A router sled is steered by a straight strip that runs along the table's fence, above the cutter. Datum: midway between two posts, y towards the fence.

1. The posts are 12 mm thick, at x = ±111.5. On each an M6 screw with a 16 mm washer pinches the strip.
2. The sled's metal ends at y = 19.5. The strip's edge must stand about 13 mm beyond that for common cutters, and at least 19 mm for large ones. The user changes this by hand, without removing the screws.
3. Both settings must be easy to bring parallel to the line of posts.
4. The user looks through the strip at the cut, and it stops chips thrown up. It may touch a spinning cutter by accident.
5. 2,000 a year; wood dust.

It has to be clear and must neither shatter nor harm a cutter, so it is polycarbonate, 4 mm thick. It is routed from masked sheet, because a laser would char the cut edges.

The strip is 244 x 45 mm. Two slots, 6.6 mm wide, open at the back edge, so it slides out under slackened screws. With their closed ends against the screws, the front edge stands about 13 mm beyond the metal, and both ends together set it parallel.

In that setting the back edge lies about 12 mm behind the screws' axes. Drawn out 6 mm, it comes flush with the backs of the posts: a straightedge or fingertip squares it again, at 19.5 mm of overhang. There only the pinch holds it.

The outer corners and slot mouths are rounded by 2 mm, and the back edge is relieved by 10 mm between the posts.

The model, in OpenSCAD:

```openscad
// Guide.

$fn = 96;

CLEAR_M6 = 6.6;  // ISO 273 clearance holes
POST_PITCH = 223;
GUIDE_L = 244;
GUIDE_W = 45;
GUIDE_T = 4;
GUIDE_BACK = 12;
GUIDE_R = 2;
RELIEF_L = 138;
RELIEF_MOUTH = 174;
RELIEF_DEPTH = 10;
eps = 0.01;

end = GUIDE_L / 2;
back = -GUIDE_BACK;
relief = RELIEF_DEPTH - GUIDE_BACK;

module plate() {
    translate([-end, back])
        square([GUIDE_L, GUIDE_W]);
}

// post slots, open at the back edge
module slots() {
    for (x = [-POST_PITCH / 2, POST_PITCH / 2])
        hull()
            for (y = [0, 2 * back])
                translate([x, y])
                    circle(d = CLEAR_M6);
}

module relief_cut() {
    polygon([
        [-RELIEF_L / 2, relief],
        [RELIEF_L / 2, relief],
        [RELIEF_MOUTH / 2, back],
        [RELIEF_MOUTH / 2, back - eps],
        [-RELIEF_MOUTH / 2, back - eps],
        [-RELIEF_MOUTH / 2, back]
    ]);
}

module guide() {
    linear_extrude(GUIDE_T)
        difference() {
            // round the outer corners and the slot mouths
            offset(r = GUIDE_R)
                offset(delta = -GUIDE_R)
                    difference() {
                        plate();
                        slots();
                    }
            relief_cut();
        }
}

guide();
```
